- Upright that carries a lift motor above the tail of a drone's boom. Two to an aircraft, 80 a year.
- Datum: z up from the underside of the boom's keel, a box beam 25 wide and 30 high with 2 mm walls.
- The motor's mount is clamped to a block 25 x 26, from z 137 to z 169, that must sit on top of this part.
- Between them it runs inside a thin fin that leaves 13 across at its narrowest.
- The rotor's centre is at about z 225. Peak thrust is 200 N, leaning 6 degrees sideways, so 21 N across; peak torque is 6.5 N m about the upright.
- Some rain runs down inside the fin.

The fin allows 13 mm, so I take a 12 mm round tube, which also turns freely into line when the motor is set square.

Bending is worst at the keel's top: 21 N x 195 mm is 4.1 N m. With a 2 mm wall the section is 136 mm³, so the stress is 30 MPa, and 6.5 N m of torque adds 24 in shear. 6061-T6 is far from its limit, and the tube stays stiff under the rotor.

It is 154 long. It passes both walls of the keel, which hold it upright as a pair 28 apart, and enters the block by 17. There the glue has 640 mm², and the torque loads it at 1.7 MPa. The keel is the weaker joint: its two walls give the glue only 4 mm of depth, 151 mm², and the same torque loads it at 7.2 MPa. That is under half of the 15 MPa or more that a structural epoxy holds on abraded aluminium, so both walls must be glued all round.

So the part is drawn tube sawn to length, with no holes. It is left bare, as 6061 stands damp, and is abraded where it is glued.

The part in CadQuery (millimetres):

```python
"""Fin spar."""

import cadquery as cq

FIN_SPAR_D = 12
FIN_SPAR_L = 154
FIN_SPAR_WALL = 2

d = FIN_SPAR_D
wall = FIN_SPAR_WALL
length = FIN_SPAR_L

result = (
    cq.Workplane("XY")
    .circle(d / 2)
    .circle(d / 2 - wall)
    .extrude(length)
)
```
